In a two-finger gripper, one sliding rod has to swing two cranks at once. This piece sits on the rod's end and moves both.

- Rod: 8 mm, with a flat shoulder and an M4 stud 7 mm long.
- Cranks: each pivots 18 mm from the rod's axis, on opposite sides. Each ends in a round nose, 6 mm in diameter and 8 wide, 11 mm from its pivot, and swings 33° either way from square to the rod.
- The piece slides 12 mm in a bore of 19.4 mm.
- The rod pushes and pulls with up to 400 N. Play at the noses shows as play at the fingers.
- Greased once, indoors, thousands of strokes a week.
- Yearly need: 240.

Both noses must be pushed and pulled, so they run in one ring groove. It works at any angle of the rod, so the piece needn't be clocked. I turn it from C360 brass, which machines freely and slides well against the aluminium or steel of a crank.

The groove is 6.1 mm wide, 0.1 more than the noses. At mid-stroke a nose reaches to 4.0 mm from the axis, and the groove's floor lies at 3.7. At the ends of the swing it bears at 18 - 11 × cos 33° = 8.8. The flanges therefore go out to 9.5, which leaves 0.2 in the bore.

An M4 thread, 8.5 deep, takes the stud, and a 10 mm neck seats on the rod's shoulder. Round the thread the core has 30 mm², so 400 N gives 13 MPa. Each flange is 2.5 thick.

CAD program (OpenSCAD, mm):

```openscad
// Spool.

$fn = 96;

NOSE_D = 6;
PITCH = 0.7;  // M4
eps = 0.2;

SPOOL_D = 19;
SPOOL_TOP = 5.55;
HUB_D = 10;
HUB_END = -9;
CHAMFER = 0.3;

GROOVE_D = 7.4;
GROOVE_W = NOSE_D + 0.1;

TAP = 4;
TAP_DRILL = 3.3;
THREAD = 8.5;

module spool_profile() {
    r = SPOOL_D / 2;
    hub = HUB_D / 2;
    c = CHAMFER;
    polygon([
        [0, HUB_END],
        [hub - c, HUB_END], [hub, HUB_END + c],
        [hub, -SPOOL_TOP],
        [r - c, -SPOOL_TOP], [r, -SPOOL_TOP + c],
        [r, SPOOL_TOP - c], [r - c, SPOOL_TOP],
        [0, SPOOL_TOP]
    ]);
}

module spool_groove() {
    translate([GROOVE_D / 2, -GROOVE_W / 2])
        square([(SPOOL_D - GROOVE_D) / 2 + eps, GROOVE_W]);
}

// A blind hole up from the origin, with its thread at the major diameter and its drill point.
module tapped(size, drill, thread, pitch) {
    r = drill / 2;
    depth = thread + 2 * pitch;
    rotate_extrude()
        polygon([
            [0, -eps], [size / 2, -eps],
            [size / 2, thread], [r, thread],
            [r, depth], [0, depth + 0.6 * r]
        ]);
}

difference() {
    rotate_extrude()
        difference() {
            spool_profile();
            spool_groove();
        }
    translate([0, 0, HUB_END])
        tapped(TAP, TAP_DRILL, THREAD, PITCH);
}
```
